Quadcopter chassis; everything hangs on it. Datum: craft centre, z = 0 on the seam. Rotor axes (±70, ±70); "along" runs outward on each diagonal.
- Upper shell: 1.7 mm screws from below, 41 and 68 along.
- Drive carriers: ring R14.7 seated at z −5.1, screw 75.5 along. Gear R12.3 turns down to z −17, open below; Ø9.3 motor sleeve, to z −12.9, 13.84 inboard.
- Board: holes 36 × 28, underside z −4. Through the floor: switch at x 18.3, plug 5.2 × 10.2 at x −17.9.
- Cell 25 × 43 × 8, from the rear, under the board.
- Door: 1.5 mm pin at (−17.7, −26.2); hook at y −17, right side.
- Skid pegs 6.9 × 3.1, barbed 7.25 up, at (±26, ±19.5).
- Lenses 16.8 × 6.2, 54.5 along.
- Guard screws: 16.6 outboard of each rotor; R16.2 at ±148°.
- Four thin leads per arm.
Thrust 0.5 N per rotor. 100,000 a year.

Everything fastens to this piece, and flight loads are small: 0.5 N on each arm. So I want a thin, tough moulding, and choose ABS with a 0.9 mm wall. It parts on the seam, and the ribs, wells and bosses all draw that way.

The cell is the exception. Its bay hangs below the belly, which lies at z −10, and is formed by a slide from the rear. The mouth is 27 × 9.6 mm, and the 0.55° taper still leaves 0.67 mm over the cell at the inner end.

Each pod has a ledge about 1.3 mm wide under the carrier's ring. A skirt down to z −17.5 surrounds the gear and leaves it open below.

Every shell screw sits in a well on a cross rib. V-notches beside the well grip the leads, and a cup above it keeps them off the screw. Small horns lead the upper shell home with 0.2 mm of play. Cross beams tie the skid sockets together, since landings load them sideways.

The model, in CadQuery:

```python
"""Lower shell."""

import math
import cadquery as cq

SPACING = 140
ARM = SPACING / math.sqrt(2)
ARM_ANGLES = (135, 45, -45, -135)  # front left, front right, rear right, rear left
WALL = 0.9
DRAFT = 1
CORNER_R, ROOT_R = WALL / 2, WALL / 4  # the shells' inside corners; the smaller where more would sink a glossy face or take from a seat
JUNCTION = 1.3  # upright corners between ribs and bosses are so much rounder than their roots
PRESS = 0.1  # interference of the hinge pin
SCREW_L = 5
PILOT_D, CLEAR_D, BOSS_D = 1.35, 2, 3.6
ARM_ROOT, ARM_TIP, ARM_END, WAIST_R = 19.7, 6.3, 84, 28  # half widths at the centre and at ARM_END
BELLY, BELLY_R = -10, 3.5
LOW_FLANK = ((0, 0, 0), (BELLY / 2, 0.6, 0.5), (BELLY, 1.9, 1.6))
GUIDE_W, GUIDE_H, GUIDE_LEAN, CUP_H, SEAM_PLAY = 1.7, 1.6, 24, 1.2, 0.2  # the horns and cups that lead the upper shell onto the lower
SHELL_SCREWS = (41, 68)
WELL_D, WELL_FLOOR = 3.8, 1.2
RIB, RIB_H, WIRE_WAY = 0.9, 2, (-6, 3.5)  # ribs keep below and above the wire way
COMB_L, NOTCH_AT, NOTCH_W, NOTCH_Z = 12.6, 4.4, (0.5, 1.7), (-4.2, -0.6)  # V-notches that grip the leads beside each screw well
PIP_D = 1.2
PIP_H = 0.4
PIP_PITCH = 2.4
PIP_ON_ARM = 74.5
POD_R, POD_SIDE_R, POD_NECK_R = 17, 20, 9  # the three radii of its egg shape
LUG_AT, LUG_D = 16.6, 4
BOWL, BOWL_LEAN, BOWL_EDGE = -6, 3, 1.6
SKIRT_R, SKIRT, BARREL_R = 14.1, -17.5, 5.9
MODULE = 0.4
PINION_Z = 9
GEAR_Z = 60
CENTRES = MODULE * (PINION_Z + GEAR_Z) / 2 + 0.04
LEDGE = BOWL + WALL
TAIL_AT = -23.5
LEAD_IN = 0.3
EAR_R = 16.2
EAR_ANGLE = 148
EAR_BOSS_TOP = -0.4
CELL = (25, 43, 8)  # 802540 pouch with its protection circuit
BAY_W, BAY_H, BAY_MOUTH, BAY_END, BAY_DRAFT = 27, 9.6, -27, CELL[1] / 2 + 0.1, 0.55
BAY_FLOOR, BAY_SIDE = BELLY - BAY_H, BAY_W / 2 + WALL
BAY_SLOT, BAY_SLOT_PITCH, BAY_SLOT_Y = (4, 16), 6, 10.5
THUMB_W, THUMB_END, THUMB_R = 17, -5, 5  # the notch in the floor: a thumb slides the cell out, and its lead hangs through
ROOF_WINDOW = (10, 22)  # two, under the middle of the board, where no leads stick through
HINGE = (-17.7, -26.2)
HINGE_D = 1.5
HINGE_L = 14
KNUCKLE_D = 3.8
HEEL_L, HEEL_W, HEEL_STOP = 4.2, 1.8, 1.6  # the heel of the open door meets a rib on the bay
CATCH_Y = -17.2
CATCH_L = 1.6
CATCH_H = 1.2
PAD_SEAT = 2.9
BOARD_Z = -4
BOARD_HOLES = (36, 28)
SWITCH_AT = 18.3
KNOB = 2
SWITCH_TRAVEL = 2
SOCKET_AT = -17.9
SOCKET = (5.2, 10.2, 10.7)
SOCKET_KEY = 1.4
SOCKET_PLAY = 0.3
VENT, VENTS_AT = (7, 1.4), (22.5, 10.5)
SENSES = (-1, 1, -1, 1)  # of the rotors, as seen from above
LENS_AT = 54.5
LENS_L = 17
LENS_W = 6.4
SKID_X = 26
SKID_Y = 19.5
PEG = (7, 3.2)
PEG_L = 7
PEG_DRAFT = 0.6


def tan(degrees):
    return math.tan(math.radians(degrees))


def polar(radius, degrees):
    return radius * math.cos(math.radians(degrees)), radius * math.sin(math.radians(degrees))


def on_arms(along=0, across=0, z=0):
    """The same place on each of the four arms, with x pointing outward."""
    return [cq.Location((0, 0, 0), (0, 0, 1), angle) * cq.Location((along, across, z)) for angle in ARM_ANGLES]


def spots(*points):
    return [cq.Location(cq.Vector(*point)) for point in points]


def copies(part, places):
    """The part's solids, repeated at each place."""
    solids = part.solids().vals()
    return cq.Workplane(obj=cq.Compound.makeCompound([solid.moved(place) for place in places for solid in solids]))


def new_edges(part, *sources):
    """The edges where the sources of a union or a cut meet: those that none of them had before."""
    old = [edge for source in sources for edge in source.edges().vals()]
    return part.newObject(cq.Compound.makeCompound(part.edges().vals()).cut(*old).Edges())


def post(d, start, end, draft=DRAFT):
    """A round post or core pin about z, of diameter d at its end and wider by its draft at its start."""
    wide = d / 2 + abs(end - start) * tan(draft)
    return (
        cq.Workplane("XZ")
        .polyline([(0, start), (wide, start), (d / 2, end), (0, end)])
        .close()
        .revolve(360, (0, 0, 0), (0, 1, 0))
    )


def pad(width, length, r, height, origin):
    """An upright block with rounded corners."""
    return cq.Workplane(origin=origin).rect(width, length).extrude(height).edges("|Z").fillet(r)


def x_outline(root_in, tip_in):
    """The plan of the hull: four tapered arms, blended at the waist."""
    root, tip = ARM_ROOT - root_in, ARM_TIP - tip_in
    waist = root / (1 + (root - tip) / ARM_END)
    corners = [
        (place * cq.Location((x, y, 0))).toTuple()[0]
        for place in reversed(on_arms())
        for x, y in ((ARM_END, -tip), (ARM_END, tip), (waist, waist))
    ]
    outline = cq.Wire.makePolygon(corners, close=True)
    waists = sorted(outline.Vertices(), key=lambda v: math.hypot(v.X, v.Y))[:4]
    return outline.fillet2D(WAIST_R + root_in, waists)


def egg(inset):
    """The plan of a pod: round outboard, drawn out toward the arm."""
    offset_y = POD_SIDE_R - POD_R
    turn = math.degrees(math.acos(offset_y / (POD_SIDE_R - POD_NECK_R)))
    plan = cq.Workplane().moveTo(0, inset - POD_R)
    for x, y, radius, start, size in (
        (0, 0, POD_R, -90, 180),
        (0, -offset_y, POD_SIDE_R, 90, turn),
        (-offset_y * tan(turn), 0, POD_NECK_R, 90 + turn, 180 - 2 * turn),
        (0, offset_y, POD_SIDE_R, 270 - turn, turn),
    ):
        middle, end = polar(radius - inset, start + size / 2), polar(radius - inset, start + size)
        plan = plan.threePointArc((x + middle[0], y + middle[1]), (x + end[0], y + end[1]))
    return plan.close()


def flanks(rows, inset):
    """The hull's sides, lofted through its outlines."""
    outlines = [x_outline(root + inset, tip + inset).moved(cq.Location((0, 0, z))) for z, root, tip in rows]
    return cq.Workplane(obj=cq.Solid.makeLoft(outlines))


def sides(edge):
    """Whether an edge of the hull's top or belly runs along its arms or round its waists."""
    return 1 < min(math.hypot(v.X, v.Y) for v in edge.Vertices()) < ARM_END / 2


def drum(height, lean, edge, inset):
    """One half of a pod, standing on the seam: its sides lean in, and its edge is rounded."""
    return egg(inset).extrude(height - inset, taper=lean).edges(">Z").fillet(edge - inset)


def rib(length, start, end):
    """A drafted rib along y, thinnest at its end."""
    root = RIB / 2 + abs(end - start) * tan(0.6)
    return (
        cq.Workplane("XZ", origin=(0, length / 2, 0))
        .polyline([(-root, start), (root, start), (RIB / 2, end), (-RIB / 2, end)])
        .close()
        .extrude(length)
    )


def upright(edge):
    """Whether it runs along the pull, where one rib meets another or a boss."""
    return abs(edge.tangentAt(0.5).z) > 0.9


def roots(edge):
    """Whether it lies off the seam, where ribs and bosses meet a shell's skin."""
    return abs(edge.positionAt(0.5).z) > WALL


def half_width(along):
    return ARM_ROOT - (ARM_ROOT - ARM_TIP) * along / ARM_END


def ears():
    """Where the two ends of a guard's collar are screwed to its pod."""
    return [polar(EAR_R, side * EAR_ANGLE) for side in (1, -1)]


def pips(sense, start, end):
    """The marks that pair a propeller with its arm: one pip for clockwise, two for anticlockwise"""
    places = spots((0, 0)) if sense < 0 else spots((-PIP_PITCH / 2, 0), (PIP_PITCH / 2, 0))
    return copies(post(PIP_D, start, end, 10), places)


def belly_hull(inset):
    """The X-shaped part of the lower shell."""
    hull = flanks(LOW_FLANK, inset)
    if inset:
        hull = hull.cut(cq.Workplane(origin=(0, 0, BELLY + inset)).rect(4 * ARM, 4 * ARM).extrude(2 * BELLY))
    return hull.faces("<Z").edges().filter(sides).fillet(BELLY_R - inset)


def lower_skin(inset=0):
    """The lower shell as one solid; with an inset, the room in it, open under each gear."""
    ring = post(2 * (SKIRT_R - inset), -1, SKIRT)
    barrel = post(2 * (BARREL_R - inset), -1, SKIRT).translate((-CENTRES, 0, 0))
    skirt = new_edges(ring.union(barrel), ring, barrel).filter(upright).fillet(CORNER_R + inset)

    bowl = drum(-BOWL, BOWL_LEAN, BOWL_EDGE, inset).mirror("XY")
    pod = bowl.union(ring)
    if not inset:
        pod = new_edges(pod, bowl, ring).fillet(CORNER_R)
    pod = pod.union(skirt)

    hull = belly_hull(inset)
    pods = copies(pod, on_arms(ARM))
    skin = hull.union(pods)
    if not inset:
        skin = new_edges(skin, hull, pods).filter(lambda e: e.positionAt(0.5).z < BOWL - CORNER_R).fillet(CORNER_R)
    return skin


def bay_tunnel():
    """The battery's way in from the rear, with the room for the door and its knuckle"""
    return (
        cq.Workplane("ZX", origin=(0, BAY_MOUTH, BELLY - BAY_H / 2))
        .rect(BAY_H, BAY_W)
        .extrude(BAY_END - BAY_MOUTH, taper=BAY_DRAFT)
        .edges("not <Y")
        .fillet(CORNER_R)
        .union(
            cq.Workplane(origin=(0, BAY_MOUTH - ARM, BAY_FLOOR))
            .box(2 * (KNUCKLE_D - HINGE[0]), ARM, BAY_H, centered=(True, False, False))
        )
    )


def battery_key(grow=0):
    """The section of an XT30 connector: two cut corners mark its minus pole, which lies to the rear."""
    return (
        cq.Sketch()
        .rect(SOCKET[0] + 2 * grow, SOCKET[1] + 2 * grow)
        .vertices("<Y")
        .chamfer(SOCKET_KEY + grow / 2)
    )


def lower_openings():
    """All that is sunk into the lower shell from below"""
    under = BELLY - 1
    well = (
        post(WELL_D, under, -WELL_FLOOR)
        .edges(">Z")
        .fillet(ROOT_R)
        .union(cq.Workplane(origin=(0, 0, under)).circle(CLEAR_D / 2).extrude(-under))
    )
    arm = (
        copies(well, spots(*[(along, 0) for along in SHELL_SCREWS]))
        .add(post(CLEAR_D, under, 0, 0.7).translate((ARM + LUG_AT, 0, 0)))
        .add(cq.Workplane(origin=(ARM, 0, EAR_BOSS_TOP)).pushPoints(ears()).circle(PILOT_D / 2).extrude(under))
        .add(cq.Workplane(origin=(LENS_AT, 0, under)).slot2D(LENS_L, LENS_W).extrude(WALL + 1))
    )
    peg_root = [side + 2 * (PEG_L + 1) * tan(PEG_DRAFT) for side in PEG]
    belly = (
        cq.Workplane(origin=(0, 0, under))
        .rarray(2 * SKID_X, 2 * SKID_Y, 2, 2)
        .rect(*peg_root)
        .extrude(PEG_L + 1, taper=PEG_DRAFT)
        .edges()
        .filter(upright)
        .fillet(CORNER_R)
    )
    vents = (
        cq.Workplane(origin=(0, 0, under))
        .rarray(2 * VENTS_AT[0], 2 * VENTS_AT[1], 2, 2)
        .slot2D(*VENT, 90)
        .extrude(WALL + 1)
    )
    below = BAY_FLOOR - 2
    slots = (
        cq.Workplane(origin=(0, BAY_SLOT_Y, below))
        .rarray(BAY_SLOT_PITCH, 1, 4, 1)
        .slot2D(BAY_SLOT[1], BAY_SLOT[0], 90)
        .extrude(3)
    )
    thumb = pad(THUMB_W, 2 * (THUMB_END - BAY_MOUTH), THUMB_R, 3, (0, BAY_MOUTH, below))
    seats = pad(CELL[0], 2 * (PAD_SEAT + WALL), WALL, 3, (0, BAY_MOUTH, below))  # the door's seats meet no sill
    return (
        belly.add(pad(KNOB + 1, KNOB + SWITCH_TRAVEL + 1, 0.5, WALL + 1, (SWITCH_AT, 0, under)))
        .add(cq.Workplane(origin=(SOCKET_AT, 0, under)).placeSketch(battery_key(SOCKET_PLAY)).extrude(WALL + 1))
        .add(vents)
        .add(slots)
        .add(thumb.union(seats))
        .add(cq.Workplane(origin=(*HINGE, below)).circle(HINGE_D / 2).extrude(3))
        .add(copies(arm, on_arms()))
    )


def flared(width, length, x, y):
    """A drafted block as high as the bay's walls, wider toward its top."""
    height = BAY_H + 3 * WALL
    grow = 2 * height * tan(BAY_DRAFT)
    return (
        cq.Workplane(origin=(x, y, BAY_FLOOR - WALL))
        .rect(width, length)
        .workplane(offset=height)
        .rect(width + grow, length + grow)
        .loft(ruled=True)
    )


def bay():
    """The battery bay's outside, its edges rounded one wall more than the corners in it"""
    end = BAY_END + WALL
    return (
        flared(2 * BAY_SIDE, end - BAY_MOUTH, 0, (end + BAY_MOUTH) / 2)
        .edges()
        .filter(lambda e: e.Center().y > BAY_MOUTH + WALL and e.Center().z < BELLY)
        .fillet(CORNER_R + WALL)
    )


def lower_outside():
    skin, box = lower_skin(), bay()
    shell = (
        new_edges(skin.union(box), skin, box)
        .filter(lambda e: e.positionAt(0.5).y > BAY_MOUTH + WALL)
        .fillet(CORNER_R)
    )
    on_ears = [place * ear for place in on_arms(ARM) for ear in spots(*ears())]
    shell = shell.union(copies(post(LUG_D + 2 * BOWL * tan(DRAFT), 0, BOWL), on_arms(ARM + LUG_AT)))
    shell = shell.union(copies(post(BOSS_D - 0.4, BOWL / 2, BOWL), on_ears))
    for place, sense in zip(on_arms(PIP_ON_ARM), SENSES):
        shell = shell.union(copies(pips(sense, BELLY + PIP_H, BELLY - PIP_H), [place]))
    # The latch's catch on the bay's right wall, the door's stop on its left, and the hinge's ear on its floor
    catch = flared(2 * CATCH_H, CATCH_L, BAY_SIDE, CATCH_Y - CATCH_L / 2)
    stop = flared(HEEL_L, HEEL_STOP, HINGE[0] + HEEL_W / 2 + HEEL_L / 2, HINGE[1] + HEEL_L)
    ear = (
        cq.Workplane(origin=((HINGE[0] - BAY_SIDE) / 2, HINGE[1], BAY_FLOOR - WALL))
        .slot2D(-HINGE[0] - BAY_SIDE + KNUCKLE_D, KNUCKLE_D)
        .extrude(WALL)
    )
    return shell.union(catch).union(stop).union(ear).cut(lower_openings())


def guide_foot(along):
    """How far from its arm's middle a horn begins."""
    return half_width(along) - 1.08 * WALL - SEAM_PLAY - GUIDE_W


def comb(along):
    """A screw well on its rib across the arm. The rib rises to the horns at the walls, and to a notch for the leads on each side of the well"""
    foot = guide_foot(along)
    gaps = cq.Workplane("YZ", origin=(-RIB, 0, 0)).rect(2 * foot, -2 * NOTCH_Z[1]).extrude(2 * RIB)
    right = [(w / 2, z) for w, z in zip(NOTCH_W, NOTCH_Z)]
    left = [(-w / 2, z) for w, z in zip(NOTCH_W, NOTCH_Z)]
    for y in (-NOTCH_AT, NOTCH_AT):
        gaps = gaps.union(
            cq.Workplane("YZ", origin=(-RIB, y, 0)).polyline(right + left[::-1]).close().extrude(2 * RIB)
        )
    if foot > COMB_L / 2:
        middle = (foot + COMB_L / 2) / 2
        gaps = gaps.union(
            cq.Workplane("YZ", origin=(-RIB, 0, 0))
            .pushPoints([(-middle, 0), (middle, 0)])
            .rect(foot - COMB_L / 2, -2 * WIRE_WAY[0])
            .extrude(2 * RIB)
            .edges("|X")
            .fillet(CORNER_R)
        )
    beam = rib(2 * ARM_ROOT, BELLY, 0).cut(gaps)
    well = post(WELL_D + 2 * RIB, BELLY, 0)
    return new_edges(beam.union(well), beam, well).filter(upright).fillet(JUNCTION * CORNER_R)


def ladder():
    """The skids' sockets, the two beams that tie them across the hull, and three ribs over the bay"""
    beams = 2 * SKID_Y - PEG[1] / 4
    rails = copies(
        rib(4 * ARM_ROOT, BELLY, WIRE_WAY[0]).rotate((0, 0, 0), (0, 0, 1), 90),
        spots((0, -beams / 2), (0, beams / 2)),
    )
    rungs = copies(rib(beams, BELLY, BELLY + WALL + RIB_H), spots((-BAY_W / 2, 0), (0, 0), (BAY_W / 2, 0)))
    frame = new_edges(rails.union(rungs), rails, rungs).filter(upright).fillet(JUNCTION * CORNER_R)

    top, bottom = [
        cq.Sketch().rect(PEG[0] + 2 * r, PEG[1] + 2 * r).vertices().fillet(r)
        for r in (RIB, RIB + PEG_L * tan(PEG_DRAFT))
    ]
    socket = (
        cq.Workplane(origin=(0, 0, BELLY + PEG_L))
        .placeSketch(top, bottom.moved(cq.Location((0, 0, -PEG_L))))
        .loft(ruled=True)
    )
    sockets = copies(socket, spots(*[(x, y) for x in (-SKID_X, SKID_X) for y in (-SKID_Y, SKID_Y)]))
    return new_edges(frame.union(sockets), frame, sockets).filter(upright).fillet(JUNCTION * CORNER_R)


def lower_room():
    """The hollow of the lower shell, less its wells, bosses and ribs, all blended into the skin"""
    floor = BELLY + WALL
    arm = cq.Workplane()
    for along in SHELL_SCREWS:
        arm.add(comb(along).translate((along, 0, 0)))
    arm.add(post(BOSS_D, BELLY, LEDGE).translate((ARM + TAIL_AT, 0, 0)))

    board_holes = [(x * BOARD_HOLES[0] / 2, y * BOARD_HOLES[1] / 2) for x in (-1, 1) for y in (-1, 1)]
    middle = (
        cq.Workplane()
        .add(ladder())
        .add(copies(post(BOSS_D, BELLY, BOARD_Z), spots(*board_holes)))
        .add(post(KNUCKLE_D, BELLY, BAY_FLOOR - WALL + HINGE_L).translate((*HINGE, 0)))
    )
    keys = (  # of the carrier's ring
        cq.Workplane()
        .add(post(LUG_D, BOWL, 0).translate((LUG_AT, 0, 0)))
        .add(copies(post(BOSS_D, BOWL, EAR_BOSS_TOP), spots(*ears())))
    )

    room = lower_skin(WALL)
    for fittings, places, radius in (
        (middle, spots((0, 0)), CORNER_R),
        (arm, on_arms(), CORNER_R),
        (keys, on_arms(ARM), ROOT_R),
    ):
        placed = copies(fittings, places)
        room = new_edges(room.cut(placed), room, placed).filter(roots).fillet(radius)

    tail_pilot = cq.Workplane().circle(PILOT_D / 2).extrude(SCREW_L)
    board_pilots = cq.Workplane(origin=(0, 0, floor)).pushPoints(board_holes).circle(PILOT_D / 2).extrude(-floor)
    hinge_pin = cq.Workplane(origin=(*HINGE, BELLY)).circle((HINGE_D - PRESS) / 2).extrude(-BELLY / 2)
    window = pad(*ROOF_WINDOW, 2 * WALL, 3 * WALL, (0, 0, BELLY - 0.5))
    return (
        room.union(copies(tail_pilot, on_arms(ARM + TAIL_AT, 0, floor - 0.1)))
        .union(board_pilots)
        .union(hinge_pin)
        .union(copies(window, spots((-BAY_W / 4, 0), (BAY_W / 4, 0))))
    )


def guides():
    """What stands above the seam: a cup on each well takes the upper shell's boss and fences the leads off, and two horns beside it lead its walls home"""
    bore, rim = (BOSS_D - 0.2) / 2 + SEAM_PLAY, WELL_D / 2 + RIB
    arm = cq.Workplane()
    for along in SHELL_SCREWS:
        cup = (
            cq.Workplane("XZ", origin=(along, 0, 0))
            .polyline([(bore, 0), (rim, 0), (rim, CUP_H), (bore + LEAD_IN, CUP_H), (bore, CUP_H - 2 * LEAD_IN)])
            .close()
            .revolve(360, (0, 0, 0), (0, 1, 0))
        )
        foot = guide_foot(along)
        horn = (
            cq.Workplane("YZ", origin=(along - RIB / 2, 0, 0))
            .polyline([
                (foot, 0),
                (foot + GUIDE_W, 0),
                (foot + GUIDE_W - GUIDE_H * tan(GUIDE_LEAN), GUIDE_H),
                (foot, GUIDE_H),
            ])
            .close()
            .extrude(RIB)
        )
        arm.add(cup).add(horn).add(horn.mirror("XZ"))
    return copies(arm, on_arms())


result = lower_outside().cut(lower_room()).cut(bay_tunnel()).union(guides())
```
